A valve box on a moulding machine has a screwed lid that is taken off for service. Oil mist and dust must stay out. Datum: the middle of the lid, and its inner floor.

- Lid: 187 x 137 mm inside.
- Box: a lip 1.5 mm thick faces the lid's floor all round. Its outline is 185 x 135 mm.
- Four hexagon spacers, 7 mm across flats, at 78 and 50 mm from the middle, stop the lid. The lip's edge is then 3.5 mm from the lid's floor.
- The seal must stay with the lid when that is off, and recover after many openings.
- The lid's four screws should close it without bending it.
- Need: 20 a year.

The gap is fixed at 3.5 mm by the spacers, so thickness alone sets the squeeze. I choose 5 mm closed-cell foam, oil-proof and self-adhesive. It is pressed by 1.5 mm, or 30%, which is soft enough for a sheet lid with four screws.

The seal is one closed frame cut from sheet, because joints at the corners would be the first places to leak. It measures 186 x 136 mm outside, 0.5 mm inside the lid's walls all round, so it drops in without buckling and is placed by the walls.

The frame is 8 mm wide. The lip needs only 1.5 mm of that, but the extra width gives the adhesive area and keeps the frame from twisting while it is laid. The opening of 170 x 120 mm stays about 3 mm clear of the spacers. The corners are rounded to 2 mm.

The model, in FreeCAD:

```python
"""Lid gasket. Self-adhesive, oil-proof closed-cell sponge; the lid's spacers set its squeeze."""

import FreeCAD as App
import Part
from FreeCAD import Vector

LID_W = 190
LID_H = 140
SHEET = 1.5
GASKET_W = 8
GASKET_T = 5
GASKET_ROOM = 0.5
GASKET = (LID_W - 2 * (SHEET + GASKET_ROOM), LID_H - 2 * (SHEET + GASKET_ROOM))
GASKET_HOLE = (GASKET[0] - 2 * GASKET_W, GASKET[1] - 2 * GASKET_W)


def rounded_box(width, height, radius):
    box = Part.makeBox(width, height, GASKET_T, Vector(-width / 2, -height / 2, 0))
    corners = [e for e in box.Edges if abs(e.CenterOfMass.z - GASKET_T / 2) < 1e-6]
    return box.makeFillet(radius, corners)


gasket = rounded_box(*GASKET, 2).cut(rounded_box(*GASKET_HOLE, 2))

result = gasket
Part.show(result)
```
